This is the fixed housing of a drone's outrunner motor. Heights are from the top of the mount's ring.

- The ring stands 1 mm high in four pieces on the mount's posts, and is 81 mm inside and 86 outside. Four M4 screws rise through the mount on a 73 mm circle, at 60, 120, 240 and 300 degrees, and reach 5.5 high.
- The stator has a 32 mm bore and stands from 18 to 36. Its coils begin at 14.
- The 12 mm shaft runs in two 12 x 24 x 6 bearings, at 5 to 11 and 31 to 37. The propeller pulls the lower inner ring up with 118 N; a sleeve joins the outer rings.
- The turning magnet ring, 100 mm outside, begins at 15. The turning cap's hub begins at 40, with a 15.5 mm nose down to 37.6.
- The stator's torque peaks at 4.5 N m.
- Cooling air and three 3.4 mm leads must pass from below. The leads run in a rubber grommet, 16 mm inside, made for a 20 mm hole.
- 1,200 a year.

Both bearings have to line up, so their seats are one 24 mm bore, cut in a single set-up. The base is turned from 6061-T6, its well milled, and then anodised.

The propeller's pull travels from the lower bearing through the sleeve to the upper outer ring. A lip 1.5 thick above that ring, bored 21, takes it. A circlip groove under the lower bearing only keeps the stack in.

The stator seat is 31.94, which leaves room for adhesive, and a 35 mm collar sets the stator's height. Around the 24 mm bore the seat's wall is still 4 thick.

Below, an 80.9 spigot centres the base in the mount. The floor is 6 thick, enough for four M4 threads. Six 20 mm holes let air through, and one of them takes the leads. The outside flares from 86 to 100 to meet the magnet ring, and its rim stops 1 mm short of it.

The model, in OpenSCAD:

```openscad
// Motor base. The top of the mount's ring, the brief's zero, is at z = 37.

$fn = 180;
eps = 0.01;

LEAD_IN = 0.5;
MOUNT_D = 86;
MOUNT_ID = 81;
MOUNT_TOP = 37;
MOTOR_D = 100;
MOTOR_PCD = 73;
MOTOR_SCREW_ANGLES = [60, 120, 240, 300];
BASE_LOW = 36;
BASE_FLOOR = 42;
BASE_STEP = 46;
BASE_FLARE = 44;
BASE_RIM = 51;
BASE_WELL_D = 90;
BASE_RIM_ID = 96;
BASE_COLLAR_D = 35;
BASE_LIP_D = 21;
BASE_TOP = 75.5;
BASE_VENT_D = 20;
BASE_VENT_PCD = 58;
STATOR_BORE = 32;
STATOR_Z = 55;
ROTOR_BEARING = [12, 24, 6];  // 6901
ROTOR_BEARING_Z = [42, 68];
GLUE_PLAY = 0.06;

SEAT_R = ROTOR_BEARING[1] / 2;
SEAT_TOP = ROTOR_BEARING_Z[1] + ROTOR_BEARING[2];
STATOR_SEAT_R = (STATOR_BORE - GLUE_PLAY) / 2;
BASE_GROOVE = [25.2, ROTOR_BEARING_Z[0] - 1.3, ROTOR_BEARING_Z[0]];  // for a DIN 472 circlip 24 x 1.2
BASE_PROFILE = [
    [SEAT_R + LEAD_IN, BASE_LOW],
    [MOUNT_ID / 2 - 0.05, BASE_LOW],
    [MOUNT_ID / 2 - 0.05, MOUNT_TOP],
    [MOUNT_D / 2, MOUNT_TOP],
    [MOTOR_D / 2, BASE_FLARE],
    [MOTOR_D / 2, BASE_RIM],
    [BASE_COLLAR_D / 2, BASE_RIM],
    [BASE_COLLAR_D / 2, STATOR_Z],
    [STATOR_SEAT_R, STATOR_Z],
    [STATOR_SEAT_R, BASE_TOP - LEAD_IN],
    [STATOR_SEAT_R - LEAD_IN, BASE_TOP],
    [BASE_LIP_D / 2, BASE_TOP],
    [BASE_LIP_D / 2, SEAT_TOP],
    [SEAT_R, SEAT_TOP],
    [SEAT_R, BASE_LOW + LEAD_IN]
];
BASE_VENT_ANGLES = [30 : 60 : 330];

// Section of a groove between diameters d and outer.
module groove(d, low, high, outer) {
    translate([d / 2, low])
        square([(outer - d) / 2, high - low]);
}

// Holes through the floor, on a pitch circle.
module holes(d, pcd, angles) {
    for (angle = angles)
        rotate([0, 0, angle])
            translate([pcd / 2, 0, BASE_LOW - eps])
                cylinder(d = d, h = BASE_FLOOR - BASE_LOW + 2 * eps);
}

difference() {
    rotate_extrude()
        difference() {
            polygon(BASE_PROFILE);
            groove(BASE_COLLAR_D, BASE_FLOOR, BASE_RIM + eps, BASE_WELL_D);
            groove(BASE_COLLAR_D, BASE_STEP, BASE_RIM + eps, BASE_RIM_ID);
            groove(2 * SEAT_R - 1, BASE_GROOVE[1], BASE_GROOVE[2], BASE_GROOVE[0]);
        }
    holes(BASE_VENT_D, BASE_VENT_PCD, BASE_VENT_ANGLES);
    holes(4, MOTOR_PCD, MOTOR_SCREW_ANGLES);
}
```
